Design the column that joins a robot's floor plate to the equipment deck above it. The plate's top is z = 0; the equipment's underside sits at z = 183 mm.

- From below, a castor's M12 bolt enters by 21 mm and must pull tight.
- From above, an M10 screw enters by 16 or 17 mm, through an 11 mm hole in the equipment. Allow 25 kN of clamping.
- At z = 140 to 142 a lid with a 33 mm round hole drops over the column.
- Just under the equipment lies a plastic cover, 3 mm thick with a 20 mm hole. A rubber washer, 18 x 30 x 2 mm, must press it up against the equipment, squeezed to 1.6 mm. The cover itself must not carry the screw's clamping.

A column carries up to 600 N. Fitters have only hand tools. We build 400 a year.

Both ends are pulled up by screws, so the fitter needs a grip on the column. Hexagon bar gives one along its whole length without any milling. At 27 mm across flats it is 31.2 mm over the corners, which passes the lid's 33 mm hole. S235 is enough, zinc plated.

The bar is sawn, then faced and tapped at both ends: M12 with 25 mm of thread and M10 with 22 mm, so neither screw bottoms.

The top is turned to an 18 mm neck, 4.6 mm high. That is the 3 mm cover plus the washer at 1.6 mm. The equipment lands on the neck, so the screw's force stays in steel while the washer alone holds the cover. A 0.5 mm chamfer leads the cover on. The top face is the tightest place: between the chamfer and the equipment's hole lie π/4 x (17² − 11²) = 132 mm², so 25 kN gives 189 MPa, against 225 for bar this thick.

CAD program (OpenSCAD, mm):

```openscad
// Post. The castor's stem screws in from below, the module's screw from above; the top cover lies on a washer round its neck.

$fn = 96;
eps = 0.01;

PITCH = [[3, 0.5], [4, 0.7], [5, 0.8], [6, 1], [10, 1.5], [12, 1.75]];
DECK_Z = 352;  // top of the base
WALL = 3;
SKIRT_TOP = 172;
PLATE_Z = SKIRT_TOP - WALL;
POST_FLATS = 27;
POST_SPIGOT = 18;
POST_THREADS = [22, 25];
POST_NECK = WALL + 1.6;
POST_CHAMFER = 0.5;

length = DECK_Z - PLATE_Z;

// A hole from z = 0 downwards.
module drill(d, depth) {
    translate([0, 0, -depth])
        cylinder(d = d, h = depth + eps);
}

// Blind tapped hole; the core hole goes three pitches deeper.
module tap(d, depth) {
    pitch = lookup(d, PITCH);
    drill(d, depth);
    drill(d - pitch, depth + 3 * pitch);
}

// A rod with its upper rim chamfered.
module rod(d, z0, z1, c) {
    rotate_extrude()
        polygon([[0, z0], [d / 2, z0], [d / 2, z1 - c], [d / 2 - c, z1], [0, z1]]);
}

// A hexagonal prism with two corners on x.
module hexagon(flats, z0, z1) {
    translate([0, 0, z0])
        cylinder(r = flats / 2 / cos(30), h = z1 - z0, $fn = 6);
}

difference() {
    union() {
        hexagon(POST_FLATS, 0, length - POST_NECK);
        rod(POST_SPIGOT, length - POST_NECK - 1, length, POST_CHAMFER);
    }
    translate([0, 0, length])
        tap(10, POST_THREADS[0]);
    mirror([0, 0, 1])
        tap(12, POST_THREADS[1]);
}
```
